- Keeps a finger's tendon at a set distance from the spring pack that forms the joint, near the pack's outer end.
- The pack: eight steel strips, 10.5 mm wide and 0.6 mm thick together. They slide on each other as they bend; only the first, on the tendon's side, may be held fast. The other seven are waxed, so that no glue sticks to them.
- Datum: the middle of the first strip. The 0.35 mm tendon passes 4.2 mm below it; on the thumb it passes twice.
- Load: worst on the thumb, if it alone is blocked. Both passes then carry up to 86 N and turn by up to 26 degrees here, which pulls the guide away from the pack with 2 x 86 x 2 x sin 13° = 77 N.
- A soft oval sleeve surrounds it: stay within 14 mm across, 2.5 mm above the datum and 7 mm below, with round corners.
- It goes on over the pack's end.
- 50 a year.

At 50 a year, a small flat piece with a slot and an eye is a job for sintered PA12, printed lying flat, with both openings blown clear.

The slot is 10.7 x 1.03 mm round a 10.5 x 0.6 mm pack. The rest is for flexible glue, which holds the guide to the first strip and keeps the pack shut without locking the strips together. The guide is only 1.6 mm long, so it stiffens little of the joint.

The eye is 1.5 mm wide, enough for two lines, and flared at both faces, since the tendon turns there. From the slot the outline tapers to the eye with a wall of about 0.9 mm and round corners, 12.8 mm across in all.

The bar behind the pack is the weak place: 0.9 mm thick over a 10.7 mm span. It can't carry 77 N spread evenly along it. The glue on the first strip has to share the load, at up to 77 / (10.5 x 1.6) = 5 MPa, so I would pull-test it first.

CAD program (OpenSCAD, mm):

```openscad
/*
End guide. The last guide on the spring pack of each finger's middle joint (the ladder) and on the thumb's
*/

$fn = 96;

LEAVES = 8;
LEAF_THICK = 0.075;
LEAF_SLOT = 0.5;  // a slot's height round the first leaf
PACK_RISE = (LEAVES - 1) * LEAF_THICK;  // what the others add on its back
TONGUE_PLAY = 0.2;
TENDON_HOLE = 1.5;
LADDER_WIDE = 10.5;
GUIDE_THICK = 1.6;
GUIDE_WALL = 0.9;
END_EYE = -4.2;

eps = 0.01;

// A hole along x through the guide, with a lead-in chamfer at both ends.
module bore(d, lead) {
    rotate([0, 90, 0])
        cylinder(d = d, h = GUIDE_THICK + 2 * eps, center = true);
    for (side = [1, -1])
        rotate([0, side * 90, 0])
            translate([0, 0, GUIDE_THICK / 2 - 2 * lead])
                cylinder(r1 = d / 2 - lead, r2 = d / 2 + lead + eps, h = 2 * lead + eps);
}

// The outside of a guide for a pack so wide, with its eye so far from the first leaf.
module guide_form(wide, eye) {
    rotate([90, 0, 90])
        linear_extrude(height = GUIDE_THICK, center = true)
            offset(r = GUIDE_WALL + LEAF_SLOT / 2)
                polygon([
                    [-wide / 2, 0],
                    [-wide / 2, PACK_RISE],
                    [wide / 2, PACK_RISE],
                    [wide / 2, 0],
                    [TENDON_HOLE / 3, eye - TENDON_HOLE / 3],
                    [-TENDON_HOLE / 3, eye - TENDON_HOLE / 3]
                ]);
}

module ring(wide, eye) {
    difference() {
        guide_form(wide, eye);
        translate([0, 0, PACK_RISE / 2])
            cube([2 * GUIDE_THICK, wide + TONGUE_PLAY, LEAF_SLOT + PACK_RISE], center = true);
        translate([0, 0, eye])
            bore(TENDON_HOLE, 0.3);
    }
}

ring(LADDER_WIDE, END_EYE);
```
